The floating bearing at the rear of a motor, 35 × 72 × 17 mm, sits in an aluminium hub. The hub is 96 mm outside and 21 mm deep, and will be bored to whatever diameter suits your part. Aluminium alone would let the bearing go loose at 100 °C and would wear.

Provide the seat between them. The bearing must slide lengthwise as the shaft warms, pushed by a wave spring that takes 4 mm behind it. The side load is 870 N. Your part must never come loose from the hub. Yearly need: 600.

Steel grows with the bearing, so a steel liner keeps the hot bearing's play to about half of what aluminium would give. I turn it from C45 tube.

The wall is 4 mm, which puts the hub's bore at 80 mm and leaves 8 mm of aluminium round it. The outside is 80.09 mm and is shrunk in. Aluminium outgrows steel by 0.09 mm at 80 mm only after 0.09 / (80 × 11e-6) = 102 K, so the ring still grips at 100 °C.

Shrinking closes the bore by about 0.03 mm. I therefore turn it to 72.05 mm, which leaves 0.02 mm for the bearing to slide. At 100 °C the hub has outgrown the ring by 80 × 11e-6 × 80 = 0.07 mm, so most of the squeeze is gone, the bore opens again and the play is about 0.04 mm. In bare aluminium it would be 0.02 + 72 × 11e-6 × 80 = 0.08 mm. The length is 21 mm: 17 for the bearing and 4 for the spring. All four edges have 0.5 mm chamfers, to enter the hub and to guide the bearing.

CAD program (build123d, mm):

```python
"""Rear seat ring."""

from build123d import *

LEAD_IN = 0.5
REAR_BEARING, SPRING_H = (35, 72, 17), 4  # 6207
SEAT_WALL, SEAT_PRESS = 4, 0.09
REAR_SEAT_BORE = REAR_BEARING[1] + 0.05
REAR_HUB_L = SPRING_H + REAR_BEARING[2]


def rounded(points):
    """A flat shape through points; a third number rounds that corner."""
    with BuildSketch(mode=Mode.PRIVATE) as shape:
        Polygon(*[p[:2] for p in points], align=None)
        for p in points:
            if len(p) == 3:
                fillet(shape.vertices().sort_by_distance((p[0], p[1], 0))[0], p[2])
    return shape.sketch


def ring(points):
    """A body of revolution about Z through (radius, z) points."""
    profile = Plane.XZ * rounded(points)
    with BuildPart(mode=Mode.PRIVATE) as body:
        revolve(profile, axis=Axis.Z)
    return body.part


def tube(bore, outside, z0, z1, edge=0.0):
    """A plain ring between two heights, with its four edges chamfered."""
    a, b = bore / 2, outside / 2
    if not edge:
        return ring([(a, z0), (b, z0), (b, z1), (a, z1)])
    return ring([(a + edge, z0), (b - edge, z0), (b, z0 + edge), (b, z1 - edge), (b - edge, z1), (a + edge, z1), (a, z1 - edge), (a, z0 + edge)])


REAR_SEAT_R = REAR_BEARING[1] / 2 + SEAT_WALL

with BuildPart() as seat:
    add(tube(REAR_SEAT_BORE, 2 * REAR_SEAT_R + SEAT_PRESS, 0, REAR_HUB_L, LEAD_IN))

result = seat.part
```
